- Joins a toy servo's output gear to the crank that carries its bat. A child pushes it in and pulls it out by hand.
- Datum: upper end of the gear's neck, z up along the axis.
- Gear socket, z -10.3 to 0: up to z -7.4 it is 4.44 mm round, 3.44 mm between two flats, and two narrow lands stand 4.28 mm apart across the middle of the round sides. Above that it clears the shaft, and widens to 4.59 mm round and 3.59 mm between the flats at its mouth.
- Crank socket, z 0 to 6.2: 4.44 mm round and 3.44 mm between the flats all through, with lands 4.27 mm apart.
- The bat lies on the crank, from z 6.2 to 15.8. Its end face is 4.1 mm from the axis, and one flat of each socket lies on that side, parallel to it. Nothing else limits the height.
- Torque: up to 0.54 N m, when a hand forces the bat.
- Push-in force wanted: 10 to 20 N at each socket, and the same after many changes.
- Indoors; 20,000 a year.

The grip comes from an interference of only 0.02 to 0.03 mm, so the shaft must neither creep much nor swell. Glass-filled PBT takes up little water and is stiff. The mould parts along the axis, through the middle of both flats, and is fed at one end. So no parting line runs along the round sides, where the lands grip. Flash on the flats must stay under 0.02 mm, their play on each side.

The section is 4.3 mm round with flats 3.4 mm apart. The flats have 0.04 mm of play in the crank and in the lowest 2.9 mm of the gear's socket, and carry the torque; only the lands touch the round sides tightly.

At 22.5 mm the shaft fills both sockets, 16.5 mm in all, and stands 6 mm above the crank. That end gives fingers something to hold. It stays 2.4 mm from the bat's end and below the bat's top. Both ends have the same 0.3 mm chamfer, so it can go in either way up.

CAD program (CadQuery, mm):

```python
"""Output shaft, drawn lying along X with its middle at the origin; in place it stands upright, with its middle at the brief's z 0.95."""

import cadquery as cq

CHAMFER = 0.3
SHAFT_D, SHAFT_L = 4.3, 22.5
SHAFT_FLATS = 3.4


shaft = (
    cq.Workplane("ZY")
    .circle(SHAFT_D / 2)
    .extrude(SHAFT_L / 2, both=True)
    .intersect(cq.Workplane("XY").box(2 * SHAFT_L, 2 * SHAFT_D, SHAFT_FLATS))
    .faces("<X or >X")
    .edges()
    .chamfer(CHAMFER)
)

result = shaft
```
